A robot's wires rise through a plastic tube on its vertical base axis and twist there by 167° each way. Above the tube's mouth they have to be gripped so that the twist stays in the tube.

Datum: the tube's axis, and the top of its flange as height 0.
- The tube's bore is 23 mm, and nothing may touch the wires as they leave it.
- The flange is held by three M3 screws on a 38 mm circle, 120° apart. Two of them, at ±60° from the side where the wires are held, may also carry this part.
- Two harnesses up to 7.6 mm thick are tied at height 45 mm. Their centres are 16 mm from the axis and 4 mm to either side of the middle.
- Cable ties are 2.5 × 1 mm, one for each harness.
- Round the flange, M4 screw heads stand on a 57 mm circle, their tops at height 0. This part may cover them, but not reach below that height.
- Side pull: 5 N at the ties. Yearly need: 400.

The two shared screws stand 33 mm apart, while the wires need only a narrow support. So the foot is 41 mm wide and the leg tapers: full width up to 10 mm, then down to 16 mm at a height of 28 mm. It is one piece of 2 mm DC01, laser-cut, bent once and zinc plated.

The leg's inner face is 20 mm from the axis, which leaves 0.2 mm to a 7.6 mm harness. The foot points inward under the two screws, and a 25 mm round is cut from it about the tube's axis. Its edge therefore stays 1 mm back from the bore all round. The outer corners reach 30 mm from the axis and lie over two of the M4 heads, so the bracket goes on after those screws.

At 45 mm a central window and two edge notches leave one bar for each tie, and the leg ends 6 mm higher. Through the screw holes about 18 mm of width remains, so 5 N gives 5 × 44 / (18 × 2² / 6) = 18 MPa.

CAD program (build123d, mm):

```python
"""Tube bracket 1.

X = 0 is the leg's back and Z = 0 the top of the tube's flange; the foot points along +X to the tube's axis, which stands at X = 22.
"""

import math
from collections import namedtuple
from build123d import *

CENTRE = (0, 0)
CLEAR = {3: 3.4, 4: 4.5, 5: 5.5, 6: 6.6, 10: 11}


def polar(radius, angle, centre=CENTRE):
    return centre[0] + radius * math.cos(math.radians(angle)), centre[1] + radius * math.sin(math.radians(angle))


def ring(pcd, count, start=0, centre=CENTRE):
    return [polar(pcd / 2, start + 360 * k / count, centre) for k in range(count)]


def grid(u, v, centre=CENTRE):
    return [(centre[0] + a * u, centre[1] + b * v) for a, b in ((1, 1), (-1, 1), (-1, -1), (1, -1))]


def turned(points, angle, centre=CENTRE):
    return [(*polar(math.hypot(x, y), math.degrees(math.atan2(y, x)) + angle, centre), *rest) for x, y, *rest in points]


Tube = namedtuple("Tube", "od bore length flange thick pcd leg tie")  # leg, tie: its bracket's back from the axis, and the ties' height
TUBE_1 = Tube(27, 23, 75, 46, 4, 38, 22, 45)
BRACKET_SHEET = 2
BRACKET_WIDTH = 16
BRACKET_TIP = 6
TIE_NOTCH = (4, 0.8)
TIE_WINDOW = 2.4


def polygon(corners):
    """A face through corners (x, y) or (x, y, radius)."""
    with BuildSketch() as sketch:
        add(Face(Wire.make_polygon([c[:2] for c in corners])))
        for x, y, r in (c for c in corners if len(c) == 3):
            fillet(sketch.vertices().sort_by_distance((x, y, 0))[0], r)
    return sketch.sketch.face()


SIDES = {1: "+Z", -1: "-Z"}


def tube_screws(tube):
    """The last two also hold the tube's bracket."""
    return ring(tube.pcd, 3, 180)


def tie_cuts(x):
    """Two notches and a window across a strip along X, which leave a bar for each harness's tie."""
    length, depth = TIE_NOTCH
    return [polygon(grid(length / 2, TIE_WINDOW / 2, (x, 0))), *(polygon(grid(length / 2, depth, (x, s * BRACKET_WIDTH / 2))) for s in SIDES)]


def bracket_section(foot, tie):
    t = BRACKET_SHEET
    return polygon([(0, 0, 2 * t), (foot, 0), (foot, t), (t, t, t), (t, tie + BRACKET_TIP), (0, tie + BRACKET_TIP)])


def tube_bracket_sizes(tube):
    """The foot's length and half width, its screws, and half the leg's outline as (height, half width)."""
    screws = turned(tube_screws(tube)[1:], 180, (tube.leg, 0))
    foot, half = (abs(size) + 4 for size in screws[0])
    return foot, half, screws, [(10, half), (28, BRACKET_WIDTH / 2), (tube.tie + BRACKET_TIP, BRACKET_WIDTH / 2)]


tube = TUBE_1

t, (foot, half, screws, leg) = BRACKET_SHEET, tube_bracket_sizes(tube)
with BuildPart() as bracket:
    with BuildSketch(Plane.XZ):
        add(bracket_section(foot, tube.tie))
    extrude(amount=half, both=True)
    with Locations(*[(*p, t) for p in screws]):
        Hole(CLEAR[3] / 2, t)
    with Locations((tube.leg, 0, t)):
        Hole(tube.bore / 2 + 1, t)
    with BuildSketch(Plane.ZY):
        add([polygon([(z, s * y) for z, y in [*leg, (leg[-1][0], half)]]) for s in SIDES])
        add(tie_cuts(tube.tie))
    extrude(amount=t, both=True, mode=Mode.SUBTRACT)

result = bracket.part
```
